Operators of this tool grinder read wheel feed by eye at three handwheels. One turn gives 2 mm at the cross feed and 1 mm at each of the two lift wheels. Readings to 0.02 mm or finer are required, and one dial should serve all three places. It turns with the handwheel, but a hand must be able to slip it to zero.

From the face of the bearing housing outward:
- the handwheel's hub begins at 24 mm and is 76 mm across;
- a sleeve on the shaft has a 35 mm flange from 0.5 to 2.5 mm, then a 24.96 mm seat up to the hub;
- a wave washer, 25 x 35 mm and 1.2 mm high when fitted, sits on the flange and pushes outward with 60 N.

The housing is 100 mm across, with an index line on its rim. Expect oily fingers and abrasive dust. Yearly need: 600.

Two hundred divisions give 0.01 mm at the cross feed and 0.005 mm at the lift, so one dial meets the 0.02 mm asked for at all three places.

At 96 mm diameter the lines stand 1.5 mm apart. They are only 0.07 mm deep, cut as shallow flutes about 0.6 mm wide, so clear metal remains between them. Every fifth is 7 mm long and the rest 4 mm. They start at the edge next to the housing's index line.

Without figures the dial would have no zero: its forty long lines look alike, and a feed of more than a few divisions would have to be counted line by line. So every tenth line is numbered, from 0 to 190, in engraved figures 3 mm high that begin 1 mm beyond the long lines. Their strokes are 0.4 mm wide and 0.15 mm deep. The longest number is 5.4 mm wide, and the numbered lines stand 15 mm apart. The figures are upright for someone at the handwheel. They count up as it turns anticlockwise, which at the cross feed brings the grinding wheel toward the work. Turned the other way, the dial counts down from 200.

The 25 mm bore turns on the sleeve with 0.04 mm of play. A recess in the back, 36 mm across and 3.2 mm deep, takes the sleeve's flange and the wave washer. The washer presses the dial against the handwheel's hub: friction carries it round, and a hand can slip it. The back stays 0.5 mm off the fixed housing.

It is turned from a disc of C45, and the lines and figures are engraved on the mill.

The model, in FreeCAD:

```python
"""Dial. A wave washer holds it against the handwheel's hub, so that it can be set to zero.

z points outward, and the face of the bearing housing lies at z = 18.
"""

import math
import FreeCAD as App
import Part
from FreeCAD import Vector

FEED_BOSS_H = 18
DIAL_D = 96
DIAL_TICKS = 200
DIAL_END = 42
DIAL_BORE, DIAL_SPRING_Z, DIAL_TICK_DEPTH = 25, 20.5, 0.07
TICK_D, TICK_L = 1.5, (4, 7)  # on a rim the ticks are shallow flutes
FIGURE_W, FIGURE_H, FIGURE_PITCH, FIGURE_GAP = 1.8, 3, 2.5, 1  # the gap is from the long ticks
STROKE_W, STROKE_DEPTH = 0.4, 0.15
STROKES = {  # start and length along y and z, in steps from the figure's upper right corner
    "a": (0, 0, 1, 0),
    "b": (0, 0, 0, 1),
    "c": (0, 1, 0, 1),
    "d": (0, 2, 1, 0),
    "e": (1, 1, 0, 1),
    "f": (1, 0, 0, 1),
    "g": (0, 1, 1, 0),
}
FIGURES = ("abcdef", "bc", "abdeg", "abcdg", "bcfg", "acdfg", "acdefg", "abc", "abcdefg", "abcdfg")  # 0 to 9


def polar(radius, angle, z):
    return Vector(radius * math.cos(math.radians(angle)), radius * math.sin(math.radians(angle)), z)


def turned(profile):
    """Revolves a profile of (radius, z) about z."""
    points = [Vector(r, 0, z) for r, z in profile]
    section = Part.Face(Part.makePolygon(points + points[:1]))
    return section.revolve(Vector(0, 0, 0), Vector(0, 0, 1), 360)


def graduate(body, d, count, edge, depth):
    """Engraved round a rim, from its edge. Every fifth tick is long."""
    radius = (d + TICK_D) / 2 - depth
    ticks = []
    for k in range(count):
        length = TICK_L[1] if k % 5 == 0 else TICK_L[0]
        ticks.append(Part.makeCylinder(TICK_D / 2, length, polar(radius, 360 * k / count, edge)))
    return body.cut(ticks)


def engraved(figure, radius, top):
    """The cut of one figure at angle 0; its foot points to the handwheel, where the reader stands."""
    across, down = FIGURE_W - STROKE_W, (FIGURE_H - STROKE_W) / 2
    strokes = []
    for name in FIGURES[figure]:
        y, z, along_y, along_z = STROKES[name]
        corner = Vector(radius - STROKE_DEPTH, y * across - FIGURE_W / 2, top + z * down)
        strokes.append(Part.makeBox(STROKE_DEPTH + 1, along_y * across + STROKE_W, along_z * down + STROKE_W, corner))
    return strokes[0].fuse(strokes[1:]).removeSplitter()


def number(body, d, count, top):
    """Numbers every tenth tick of a rim, to count up as it turns anticlockwise."""
    figures = []
    for value in range(0, count, 10):
        digits = str(value)
        for place, digit in enumerate(digits):
            shift = ((len(digits) - 1) / 2 - place) * FIGURE_PITCH
            figure = engraved(int(digit), d / 2, top)
            figure.rotate(Vector(0, 0, 0), Vector(0, 0, 1), math.degrees(2 * shift / d) - 360 * value / count)
            figures.append(figure)
    return body.cut(figures)


WAVE_WASHER = (25.3, 35, 0.4, 1.2)  # bore, outside, strip, working height

back, floor = FEED_BOSS_H + 0.5, DIAL_SPRING_Z + WAVE_WASHER[3]
dial = turned([
    (18, back),
    (DIAL_D / 2, back),
    (DIAL_D / 2, DIAL_END - 2),
    (DIAL_D / 2 - 2, DIAL_END),
    (DIAL_BORE / 2 + 0.5, DIAL_END),
    (DIAL_BORE / 2, DIAL_END - 0.5),
    (DIAL_BORE / 2, floor),
    (18, floor),
])
dial = graduate(dial, DIAL_D, DIAL_TICKS, back, DIAL_TICK_DEPTH)
dial = number(dial, DIAL_D, DIAL_TICKS, back + TICK_L[1] + FIGURE_GAP)

result = dial
Part.show(result)
```
